A camera's tilt drive has two belt stages with a shaft between them. Design the housing that holds this shaft on the drive's side arm and lets it shift to tighten the second belt.

Datum: the arm's inner face, positive away from the arm.

- **Arm:** a slotted seat 28.1 mm wide and 2.3 mm deep, with 2 mm between its end centres. Three M4 threads lie on a 44 mm circle. The screws carry 12 mm washers.
- **Bearings:** two 608 (8 × 22 × 7 mm), at −2 to 5 mm and 15 to 22 mm. A 12 mm shaft collar keeps them apart. The shaft leaves through the arm.
- **Load:** 160 N of belt pull at peak torque, before preload, acting at −33.5 mm.
- **Adjustment:** 1 mm either way.

One per studio, 40 a year. The bearings must stay in line.

Both bearings share one straight 21.99 mm bore, cut from the arm's side in one chucking, so they line up. A 2 mm lip with a 16 mm hole stops the far bearing and leaves its inner ring free. At 40 a year this is a plain turning job in 6061 aluminium.

The belt pulls 35 mm outside the near bearing's middle, and the bearings stand 17 mm apart. The near one therefore takes 160 × 52 / 17 = 490 N, well within a 608's static rating of about 1.4 kN. The barrel is 29 mm across, which leaves a 3.5 mm wall.

A 27.98 mm pilot slides in the arm's slot. It is 2 mm long, 0.3 mm short of the seat's floor, so only the 56 × 4 mm flange bears and squares the shaft. The flange's three holes are 6 mm for M4 screws, which gives the 1 mm of shift each way.

The model, in OpenSCAD:

```openscad
/* Lay housing. */

$fn = 144;

SEAT_608 = 21.99;
LAY_PILOT = [28, 2];
LAY_FLANGE = [56, 4];
LAY_PCD = 44;
LAY_SLIDE = 2;

bevel = 0.4;
eps = 0.01;

module ring(count, pcd, start = 0) {
    for (k = [0 : count - 1])
        rotate([0, 0, start + k * 360 / count])
            translate([pcd / 2, 0, 0])
                children();
}

module rod(d, z0, z1) {
    translate([0, 0, z0])
        cylinder(d = d, h = z1 - z0);
}

// A solid of revolution about z from [radius, z] corners.
module revolved(profile) {
    rotate_extrude()
        polygon(profile);
}

module body() {
    pilot = (LAY_PILOT[0] - 0.02) / 2;
    flange = LAY_FLANGE[0] / 2;
    barrel = 29 / 2;
    bottom = -LAY_PILOT[1];
    face = LAY_FLANGE[1];
    top = face + 20;

    revolved([
        [0, bottom],
        [pilot - bevel, bottom], [pilot, bottom + bevel],
        [pilot, 0],
        [flange - bevel, 0], [flange, bevel],
        [flange, face - bevel], [flange - bevel, face],
        [barrel, face],
        [barrel, top - bevel], [barrel - bevel, top],
        [0, top]
    ]);
}

module bore() {
    revolved([
        [0, -2 - eps], [11.4, -2 - eps], [11.4, -2],
        [SEAT_608 / 2, -1.6], [SEAT_608 / 2, 22],
        [8, 22], [8, 24 + eps], [0, 24 + eps]
    ]);
}

module lay_housing() {
    difference() {
        body();
        bore();
        translate([0, 0, LAY_FLANGE[1]])
            ring(3, LAY_PCD, 90)
                rod(4 + LAY_SLIDE, -5, 1);
    }
}

lay_housing();
```
